Wanted: the underside of a drone's left wing panel, 100 a year. x runs out from the aircraft's centreline, y aft from the root's leading edge, in mm.

It reaches from the root rib at x 82 to the wing tip at x 1120. Leading edge: y 0 to 21. Trailing edge: y 235 to 147. The section is 13 percent thick with 2.5 percent camber. It meets the upper skin at both edges. A foam core, moulded to your inner face, supports it at least every 12.5.

Leave free:
- aileron from x 620 outward, hinge line 40 ahead of the trailing edge
- servo cover 64 x 61 at (787, 90), parallel to the hinge
- cooling plate 112 x 41 at (299, 102.5)
- motor leads, slot 60 x 8 along y at (380, 118)
- four bosses 8.4 across at x 366 and 394, y 27 and 160
- pitot tube, 5 across, in the leading edge at x 765

Compression reaches 9 MPa, warmth included. Sun and rain.

Over a metre long, thin and gently curved, this is a job for formed sheet. Polycarbonate is tough enough for knocks in the field, and one hollow tool gives a true outer face.

Buckling between the core's webs sets the thickness. At 0.5 mm a strip 12.5 wide holds 3.62 x 2,300 x (0.5 / 12.5)² = 13 MPa, against 9. At 0.4 mm it would hold 8.5 and fail.

The openings are routed after forming. Covers and the cooling plate get 0.5 mm all round, and the bosses 0.2. The slot for the motor leads is 10 mm wide. The aileron's notch ends 1 mm ahead of the hinge line, and its inner corner is rounded. About 13 mm of skin remain between the servo opening and that notch.

Both edges stop 0.08 mm short of the chord plane, which leaves a bond line to the upper skin. The outside is painted.

CAD program (FreeCAD, mm):

```python
"""Port lower skin."""

import math
import FreeCAD as App
import Part
from FreeCAD import Vector

GLUE = 0.1  # bond line
RIM = 0.08  # each rim of two halves stands this far off their parting plane
SEAM = 0.2  # gap at the roots, and round what is plugged in
PLAY = 0.5  # round hatches and covers, and behind catches
ROOT_X = 82
TIP_X = 1120
ROOT_CHORD = 235
TIP_FRONT = 21
TIP_BACK = 147
THICK, CAMBER, EDGE = 0.13, 0.025, 0.6  # of the chord; half thickness of the trailing edge
SKIN = 0.5
SKIN_X = ROOT_X + SEAM
COOLER_AT = (299, 102.5)
COOLER = (112, 41)
PITOT_X = 765
PITOT_D = 5
SURFACE_CHORD = 40
HINGE_GAP = 1
AILERON_X = 620
HORN_X = 808
HINGE_Z = 3
ARM_R = 12
LINK_L = 55
SERVO_Z = 6.4
COVER_X = (-49, 15)
COVER_Y = (-19, 42)
BOOM_X = 380
BOOM_SLOT_Y, BOOM_SLOT = 118, (8, 60)  # motor leads enter the boom here
SADDLE_Y = (27, 160)
SADDLE_X = 14
SADDLE_D = 8.4
CUT = 40  # cutters reach this far above and below the plane of the chords


def sin(angle):
    return math.sin(math.radians(angle))


def cos(angle):
    return math.cos(math.radians(angle))


def steps(first, last, count):
    return [first + (last - first) * k / count for k in range(count + 1)]


def foil_point(u, chord, side, inset=0.0):
    """A point of a NACA four-digit aerofoil at u of its chord, on the upper (1) or lower (-1) face."""
    def at(r):
        v = r * r
        half = 5 * THICK * (0.2969 * r - 0.126 * v - 0.3516 * v**2 + 0.2843 * v**3 - 0.1036 * v**4)
        return Vector(v * chord, chord * (4 * CAMBER * v * (1 - v) + side * half) + side * EDGE * v, 0)

    r = math.sqrt(u)
    way = (at(r + 1e-4) - at(r)).normalize()
    p = at(r) + Vector(way.y, -way.x, 0) * (side * inset)
    return p.x, p.y


def chord_steps(last=1.0):
    return [last * (1 - cos(a)) / (1 - cos(140)) for a in steps(0, 140, 14)]


def wing_edges(x):
    t = (x - ROOT_X) / (TIP_X - ROOT_X)
    return TIP_FRONT * t, ROOT_CHORD + (TIP_BACK - ROOT_CHORD) * t


def wing_z(x, y, side):
    front, back = wing_edges(x)
    return foil_point((y - front) / (back - front), back - front, side)[1]


def skin_line(x, side, inset=0.0):
    """One face of a wing skin at x, from its rim, which lies a bond line off the plane of the chords, to the trailing edge."""
    front, back = wing_edges(x)
    points = [foil_point(u, back - front, side, inset) for u in chord_steps(1 - 1.1 * inset / (back - front))]
    points = [Vector(x, front + y, side * max(side * z, RIM)) for y, z in points]
    curve = Part.BSplineCurve()
    curve.interpolate(Points=points, Parameters=[float(k) for k in range(len(points))])
    return curve


def skin_section(x, side):
    outer, inner = skin_line(x, side), skin_line(x, side, SKIN)
    end = outer.EndPoint
    rim = [end, *[Vector(x, end.y - ahead, side * RIM) for ahead in (0, SKIN - GLUE)], inner.EndPoint]
    front = Part.LineSegment(inner.StartPoint, outer.StartPoint)
    return Part.Wire([outer.toShape(), *Part.makePolygon(rim).Edges, inner.toShape(), front.toShape()])


def servo_place(hinge, droop, underside):
    """The plane of a servo cover under a hinge; underside(y) is the skin's height, from the hinge."""
    fore, aft = -LINK_L + COVER_Y[0] + 9, -LINK_L + COVER_Y[1] - 9
    tilt = math.degrees(math.atan2(underside(aft) - underside(fore), aft - fore))
    z = underside(fore) + (-LINK_L - fore) * math.tan(math.radians(tilt))
    pin_y, pin_z = (ARM_R - SERVO_Z) * sin(tilt), z - (ARM_R - SERVO_Z) * cos(tilt)
    y = -ARM_R * sin(droop) - math.sqrt(LINK_L**2 - (pin_z + ARM_R * cos(droop)) ** 2) - pin_y
    return hinge * App.Placement(Vector(0, y, z), App.Rotation(Vector(1, 0, 0), tilt))


HINGE_SWEEP = math.degrees(math.atan2(ROOT_CHORD - TIP_BACK, TIP_X - ROOT_X))
DROOP = math.degrees(math.asin(HINGE_Z / SURFACE_CHORD))
HINGE_Y = wing_edges(HORN_X)[1] - SURFACE_CHORD
WING_HINGE = App.Placement(Vector(HORN_X, HINGE_Y, HINGE_Z), App.Rotation(Vector(0, 0, 1), -HINGE_SWEEP))
WING_SERVO = servo_place(WING_HINGE, DROOP, lambda y: wing_z(HORN_X, HINGE_Y + y, -1) - HINGE_Z)
PITOT_Y = wing_edges(PITOT_X)[0] - SEAM
SADDLE_SPOTS = [(BOOM_X + side * SADDLE_X, y) for y in SADDLE_Y for side in (-1, 1)]


def aileron_notch():
    """The cut that frees the aileron."""
    def edge(x):
        return HINGE_Y - HINGE_GAP - (x - HORN_X) * math.tan(math.radians(HINGE_SWEEP))

    plan = [(AILERON_X, edge(AILERON_X)), (TIP_X + 20, edge(TIP_X + 20)), (TIP_X + 20, ROOT_CHORD), (AILERON_X, ROOT_CHORD)]
    points = [Vector(x, y, -CUT) for x, y in plan]
    notch = Part.Face(Part.makePolygon(points + points[:1])).extrude(Vector(0, 0, 2 * CUT))
    corner = Vector(AILERON_X, edge(AILERON_X), 0)
    return notch.makeFillet(1.7, [e for e in notch.Edges if e.CenterOfMass.distanceToPoint(corner) < 0.01])


def round_cutter(x, y, radius):
    return Part.makeCylinder(radius, 2 * CUT, Vector(x, y, -CUT))


def rounded_cutter(x, y, length, width, radius, turn=0):
    box = Part.makeBox(length, width, 2 * CUT, Vector(-length / 2, -width / 2, -CUT))
    box = box.makeFillet(radius, [e for e in box.Edges if e.BoundBox.ZLength > CUT])
    box.Placement = App.Placement(Vector(x, y, 0), App.Rotation(Vector(0, 0, 1), turn))
    return box


def slot_cutter(x, y, length, width):
    """A slot along y."""
    r, h = width / 2, length / 2
    a, b = Vector(x + r, y - h + r, -CUT), Vector(x + r, y + h - r, -CUT)
    c, d = Vector(x - r, y + h - r, -CUT), Vector(x - r, y - h + r, -CUT)
    outline = Part.Wire([
        Part.LineSegment(a, b).toShape(),
        Part.Arc(b, Vector(x, y + h, -CUT), c).toShape(),
        Part.LineSegment(c, d).toShape(),
        Part.Arc(d, Vector(x, y - h, -CUT), a).toShape(),
    ])
    return Part.Face(outline).extrude(Vector(0, 0, 2 * CUT))


def skin_openings():
    """All that is routed out of the skin."""
    middle = WING_SERVO.multVec(Vector(sum(COVER_X) / 2, sum(COVER_Y) / 2, 0))
    return [
        aileron_notch(),
        round_cutter(PITOT_X, PITOT_Y - 0.5, PITOT_D / 2 + 1.5),
        rounded_cutter(middle.x, middle.y, COVER_X[1] - COVER_X[0] + 2 * PLAY, COVER_Y[1] - COVER_Y[0] + 2 * PLAY, 4 + PLAY, -HINGE_SWEEP),
        rounded_cutter(*COOLER_AT, COOLER[0] + 2 * PLAY, COOLER[1] + 2 * PLAY, 3 + PLAY),
        slot_cutter(BOOM_X, BOOM_SLOT_Y, BOOM_SLOT[1], BOOM_SLOT[0] + 2),
        *[round_cutter(x, y, SADDLE_D / 2 + SEAM) for x, y in SADDLE_SPOTS],
    ]


def wing_skin(side):
    sections = [skin_section(x, side) for x in steps(SKIN_X, TIP_X - GLUE, 8)]
    skin = Part.makeLoft(sections, True, False, False, 8)
    return skin.cut(skin_openings())


result = wing_skin(-1)
Part.show(result)
```
